The lamp's head tilts on this piece, and a hand sets the angle. Take the horizontal pivot axis as the datum.

**On the pivot:** a blade 2 mm thick with an 8 mm round eye, and beside it a friction washer 0.5 mm thick with a flat foot 4.5 mm below the axis, which must be kept from turning. An M3 × 6 button-head screw, head 5.7 mm across, and two disc springs of 6 mm outside diameter press both together with about 117 N. The force must be adjustable from outside and stay steady as the faces wear.

**On the head:** a collar faces the pivot from 5 mm away and swings with the blade through at least 150°, over the top.

**Below:** an M5 stud, 7 mm long, on a 9 mm round shoulder.

The piece is gripped to raise the lamp and bears a 40 N pull. Total height up to 30 mm; 50,000 a year.

If the screw had to bend two cheeks together, part of its force would be lost in them. So only the far cheek works: it is solid, 3.5 mm thick on the axis, and tapped M3. The near cheek has a 6.2 mm hole right through, and the screw's head and springs press directly on the washer.

The slot is 2.7 mm wide, 0.2 more than blade and washer, so they drop in loose. Its floor, 4.5 mm below the pivot, supports the washer's foot. The top is a dome of 4.5 mm radius, which clears the swinging collar by 0.5 mm.

At the foot, the 9 mm body matches the shoulder. The M5 thread is 8.5 mm deep for the 7 mm stud, in a hole drilled to 10 mm; 6.5 mm of solid brass remains below the slot. The pivot stands 21 mm above the foot.

C360 brass is turned, tapped and domed from bar, drilled and slit in one set-up, then chromed.

CAD program (CadQuery, mm):

```python
"""Fork. The pivot screw presses the blade on the far cheek, which is tapped; the near cheek only shields the springs."""

import cadquery as cq

EDGE = 0.3  # chamfers of turned pieces
KNUCKLE_D = 9
STUD_D = 5
PIVOT_Z, SLOT_W, SLOT_UNDER = 21, 2.7, 4.5  # pivot above the fork's foot, slot's floor below the pivot
FORK_THREAD, FORK_DRILL_D, FORK_DRILL_DEEP = 8.5, 4.2, 10
M3 = 3
DISC_HOLE = 6.2
BLADE_T = 2

r = KNUCKLE_D / 2
body = (
    cq.Workplane("XZ")
    .moveTo(0, 0)
    .lineTo(r - EDGE, 0)
    .lineTo(r, EDGE)
    .lineTo(r, PIVOT_Z)
    .tangentArcPoint((-r, r))
    .close()
    .revolve(360, (0, 0, 0), (0, 1, 0))
)

thread = cq.Workplane("XY").circle(STUD_D / 2).extrude(FORK_THREAD)  # M5
drill = cq.Workplane("XY").circle(FORK_DRILL_D / 2).extrude(FORK_DRILL_DEEP)
slot = cq.Workplane("XY", origin=(-BLADE_T / 2, 0, PIVOT_Z - SLOT_UNDER)).box(
    SLOT_W, 2 * KNUCKLE_D, 2 * KNUCKLE_D, centered=(False, True, False)
)

pivot = cq.Workplane("YZ", origin=(0, 0, PIVOT_Z))
screw_hole = pivot.circle(M3 / 2).extrude(-KNUCKLE_D)
disc_hole = pivot.circle(DISC_HOLE / 2).extrude(KNUCKLE_D)

result = body.cut(thread).cut(drill).cut(slot).cut(screw_hole).cut(disc_hole)
```
